This beam carries the driven side of a placing machine's gantry. Along y from the front post's centre, posts 40 mm wide support it at 0 and 660 (M6 at ±15, a 6 mm dowel at each centre); the rear post reaches on to 844. A size 20 rail, seated 36 mm above the posts, runs from -55 to 766 with 14 M5 holes from -30 at 60 spacing, and its blocks clear the seat by 6 mm. End buffers need M5 at x ±7, y -63.5 and 774.5, and a bearing stand M5 at x ±14, y -78. The motor pedestal has M8 screws into the rear post at y 799 and 834, and dowels at x ±12, y 816.5; drive thrust there peaks at 1,080 N, 145 mm above the rail seat. The beam sees up to 110 N of gantry weight. Volume is 200 a year.

The rail copies whatever this beam does, so straightness comes first. I mill it from 6061-T6 bar, 40 mm wide, 36 mm high under the rail and 941 mm long. With 110 N at mid-span it sags by FL³/48EI = 0.06 mm at most. That is mainly a change in height, and the rail stiffens it further.

A shoulder 3 mm high and 10 mm wide runs along the rail's outer edge. The fitter pushes the rail against it, and it stays 3 mm under the blocks. The post screws sit under the rail, so their heads are sunk 12 mm.

At the rear, the M8 screws pass through plain holes into the post below. The beam is clamped between pedestal and post and does not bend under the thrust. The pedestal's dowels are tight in the beam; the post dowels slip in it. The rear one has a round 6.02 mm hole and fixes the beam along y; the front one has a slot 6.02 mm wide and 8 mm long, along y, which leaves it 1 mm each way. With two round holes, about 0.02 mm of play would have to take up every pitch error over 660 mm, and 5 °C of warming alone makes the aluminium beam outgrow the steel bed under the posts by 0.04 mm, so the beam could jam on its second dowel. I mill the slot from the underside and only 12 mm deep: the dowel stands 10 mm into the beam, and so narrow a slot through all 36 mm would be hard to hold to width.

The model, in build123d:

```python
"""Left Y beam. The front post's centre is at y = 205, the posts' tops are at z = 434 and the rail's seat is at z = 470; -x is the outer side."""

from itertools import product as cross
from build123d import *

UP, DOWN, RIGHT, LEFT, BACK, FRONT = (Vector(v) for v in ((0, 0, 1), (0, 0, -1), (1, 0, 0), (-1, 0, 0), (0, 1, 0), (0, -1, 0)))
CUT = Mode.SUBTRACT


def grid(xs, ys, zs):
    """Every point with one of these x, y and z."""
    return [Vector(p) for p in cross(*(v if isinstance(v, (tuple, list)) else (v,) for v in (xs, ys, zs)))]


def pm(half, middle=0):
    return (middle - half, middle + half)


def row(first, pitch, count):
    return tuple(first + k * pitch for k in range(count))


def shifted(points, by):
    return [p + Vector(by) for p in points]


PITCH = {2: 0.4, 3: 0.5, 4: 0.7, 5: 0.8, 6: 1, 8: 1.25, 16: 2}
CLEAR = {2: 2.2, 3: 3.4, 4: 4.5, 5: 5.5, 6: 6.6, 8: 9}
COUNTERBORE = {3: 6.5, 4: 8, 5: 9.5, 6: 11, 8: 14}
DOWEL_HOLE = 5.98
DOWEL_SLIP = 6.02
DOWEL_SLOT = (8, DOWEL_SLIP, 12)  # length along y, width, and depth from the underside; the dowel stands 10 into it
POST_Y = (205, 865)
SENSOR_SPOT = 14
Y_BEAM, Y_BEAM_Z, Y_BEAM_Y = 40, (434, 470), (108, 1049)
POST_TOP_BOLTS = pm(15)
RAIL_SHOULDER = 3  # height of the shoulder that the rail lies against
Y_RAIL = (20, 15.5)
Y_RAIL_Y = (150, 971)
Y_RAIL_HOLES = row(175, 60, 14)
BUFFER_SCREWS = grid(pm(7), 0, 0)
Y_BUFFER_Y = (141.5, 979.5)  # every buffer is met 1 past the travel and may give 2.5; the end sensors stop the axis before it
Y_STAND_BOLTS, PEDESTAL_BOLTS, PEDESTAL_DOWELS = grid(pm(14), 127, Y_BEAM_Z[1]), grid(0, (1004, 1039), Y_BEAM_Z[1]), grid(pm(12), 1021.5, Y_BEAM_Z[1])
Y_SENSORS = grid(Y_BEAM / 2, (297 + SENSOR_SPOT, 956 - SENSOR_SPOT), 452)  # sensor holes, cut only in a beam that is not driven


def seat(at, z=UP, x=None):
    """A place with its z along the given way."""
    return Location(Plane(origin=at, x_dir=x if x is not None else BACK if abs(Vector(z).X) > 0.9 else RIGHT, z_dir=z))


def block(xs, ys, zs, mode=Mode.ADD):
    with Locations(Vector(sum(xs), sum(ys), sum(zs)) / 2):
        Box(*(abs(b - a) for a, b in (xs, ys, zs)), mode=mode)


def rods(points, way, d, length, mode=Mode.ADD):
    with Locations(*[seat(p, way) for p in points]):
        Cylinder(d / 2, length, align=(Align.CENTER, Align.CENTER, Align.MIN), mode=mode)


def holes(points, way, d, depth):
    rods(points, way, d, depth, CUT)


def tapped(points, way, m, depth):
    """Blind threads, drilled three pitches deeper."""
    holes(points, way, m, depth)
    holes(points, way, round(m - PITCH[m] + 0.01, 1), depth + 3 * PITCH[m])


def counterbored(points, way, m, through, sunk=None):
    holes(points, way, CLEAR[m], through)
    holes(points, way, COUNTERBORE[m], sunk or m + 0.5)


driven = True

low, top = Y_BEAM_Z
with BuildPart() as part:
    block(pm(Y_BEAM / 2), Y_BEAM_Y, Y_BEAM_Z)
    counterbored(grid(0, [y + d for y in POST_Y for d in POST_TOP_BOLTS], top), DOWN, 6, top - low, 12)
    holes(grid(0, POST_Y[1], top), DOWN, DOWEL_SLIP, top - low)  # the rear dowel fixes the beam along y
    with BuildSketch(Plane.XY.offset(low)):  # the front dowel only keeps it in line
        with Locations((0, POST_Y[0])):
            SlotOverall(*DOWEL_SLOT[:2], rotation=90)
    extrude(amount=DOWEL_SLOT[2], mode=CUT)
    tapped(grid(0, Y_RAIL_HOLES, top) + [p for y in Y_BUFFER_Y for p in shifted(BUFFER_SCREWS, (0, y, top))], DOWN, 5, 12)
    if driven:
        block((-Y_BEAM / 2, -Y_RAIL[0] / 2), Y_RAIL_Y, (top, top + RAIL_SHOULDER))
        tapped(Y_STAND_BOLTS, DOWN, 5, 12)
        holes(PEDESTAL_BOLTS, DOWN, CLEAR[8], top - low)
        holes(PEDESTAL_DOWELS, DOWN, DOWEL_HOLE, top - low)
    else:
        tapped(Y_SENSORS, LEFT, 3, 7)

result = part.part
```
